This piece joins the socket of a sports prosthesis to its forearm tube and carries 137 N m of bending at the tube's end. From the socket's shoulder, a 72 mm spigot runs 28.5 mm, with eight radial M4 inserts at 10 mm and a 4.5 mm keyway, 8 mm long, at its end; the forearm, 80 mm outside and 75 mm inside, starts at 33 mm with eight axial M4 inserts on a 58 mm circle, in pairs 30 degrees apart, and a 4 mm key in line with the keyway. Seen from the forearm and counted clockwise from the keyway, the button stands at 90 degrees, the radial inserts at 22.5 and every 45 from there, and the axial pairs at 22.5 and 52.5 and every 90 from there. Lock screws within 17.5 mm of the axis reach 30.9 mm, a pin on the axis runs on into the forearm, and a 10 mm push button passes through the side at 22.2 mm, sunk 1 mm so that only a fingertip works it; 40 a year, worn in the rain.

Both neighbours are round and keyed, so this is a ring with a flange, printed in PA12 standing on the flange so that the bore comes out round.

The bore is 72.5 mm, for 0.25 mm a side on the spigot, and the outside 81 mm, which leaves 4 mm of wall under the radial screws' heads. Each head has a flat seat.

The 4 mm flange takes the eight axial screws. Its 42 mm hole is needed because the lock's screw heads stand higher than the flange's inner face, and the pin passes through as well. A 3 mm pilot, 74.5 mm across, centres the forearm, and a key and a keyway clock the two joints.

The button runs in an 11 mm hole that opens into a 16 mm dish, wide enough for a fingertip and little else.

The part in OpenSCAD (millimetres):

```openscad
// Band. Its z = 0 is the socket's shoulder; the constants ending in _Z count from the elbow's axis, 100 mm before it.

$fn = 96;

TUBE_D = 80;
SOCKET_END_Z = 100;
WALL = 2.5;
FLOOR_Z = 104;
FLOOR_T = 8.5;
LOCK_CLOCK = 22.5;
LOCK_Z = FLOOR_Z + FLOOR_T;
LOCK_BASE = 6.5;
PAWL_T = 6;
PAWL_PLAY = 0.2;
PAWL_Z = LOCK_Z + LOCK_BASE + PAWL_PLAY;
DISH_D = 16;
DISH_ANGLE = 80;
BUTTON_Z = PAWL_Z + PAWL_T / 2;
GUIDE_BORE = 11;
BAND_D = 81;
BAND_L = 33;
SEAM = 0.6;
FLANGE_T = 4;
FLANGE_HOLE = 42;
PILOT_L = 3;
SPIGOT_D = 72;
SPIGOT_PLAY = 0.25;
KEY_W = 4;
KEY_L = 8;
KEY_ANGLE = 112.5;
RADIAL_SCREWS = 8;
RADIAL_Z = 110;
RADIAL_SEAT_R = 40.3;
RADIAL_SEAT_D = 8;
POST_CIRCLE = 58;
POST_PAIRS = 4;  // in pairs, clear of the release button
POST_CLOCK = 60;
POST_STEP = 30;
CLEAR_M4 = 4.5;
LEAD_IN = 0.5;
eps = 0.01;

r = BAND_D / 2;
bore = SPIGOT_D / 2 + SPIGOT_PLAY;
pilot = TUBE_D / 2 - WALL - SPIGOT_PLAY;
flange = BAND_L - FLANGE_T;
end = BAND_L + PILOT_L;

function spread(count, first = 0) = [for (k = [0 : count - 1]) first + 360 * k / count];

// A place on the arm's wall, with its Z pointing outward and its X toward the elbow.
module radial(r, angle, z) {
    rotate([0, 0, angle]) translate([r, 0, z]) rotate([0, 90, 0]) children();
}

// A block that starts at radius r and height z and runs outward and up.
module block(r, angle, z, size) {
    rotate([0, 0, angle]) translate([r, -size.y / 2, z]) cube(size);
}

module shell() {
    rotate_extrude($fn = 360)
        polygon([
            [FLANGE_HOLE / 2, flange], [bore, flange], [bore, LEAD_IN], [bore + LEAD_IN, 0],
            [r - SEAM, 0], [r, SEAM], [r, BAND_L - SEAM], [r - SEAM, BAND_L],
            [pilot, BAND_L], [pilot, end - LEAD_IN], [pilot - LEAD_IN, end], [pilot - WALL, end],
            [pilot - WALL, BAND_L], [FLANGE_HOLE / 2, BAND_L]
        ]);
}

module button_guide() {
    dish = (DISH_D - GUIDE_BORE) / 2 / tan(DISH_ANGLE / 2);
    rotate_extrude()
        polygon([
            [0, -3 * WALL], [GUIDE_BORE / 2, -3 * WALL], [GUIDE_BORE / 2, -dish],
            [DISH_D / 2, 0], [DISH_D / 2, 1], [0, 1]
        ]);
}

module radial_screw() {
    cylinder(d = RADIAL_SEAT_D, h = WALL);  // seat of the button head
    translate([0, 0, -2 * WALL]) cylinder(d = CLEAR_M4, h = 3 * WALL);
}

difference() {
    union() {
        shell();
        // key that clocks it on the socket
        block(bore - WALL, KEY_ANGLE, flange - KEY_L, [WALL + 1, KEY_W, KEY_L + eps]);
    }

    // keyway in the pilot
    block(pilot - 2 * WALL, KEY_ANGLE, BAND_L, [3 * WALL, KEY_W + 2 * SPIGOT_PLAY, PILOT_L + eps]);

    for (a = spread(POST_PAIRS, POST_CLOCK), step = [0, POST_STEP])
        rotate([0, 0, a + step])
            translate([POST_CIRCLE / 2, 0, flange - eps])
                cylinder(d = CLEAR_M4, h = FLANGE_T + 2 * eps);

    // guide and dish of the release button
    radial(r, LOCK_CLOCK, BUTTON_Z - SOCKET_END_Z) button_guide();

    for (a = spread(RADIAL_SCREWS))
        radial(RADIAL_SEAT_R, a, RADIAL_Z - SOCKET_END_Z) radial_screw();
}
```
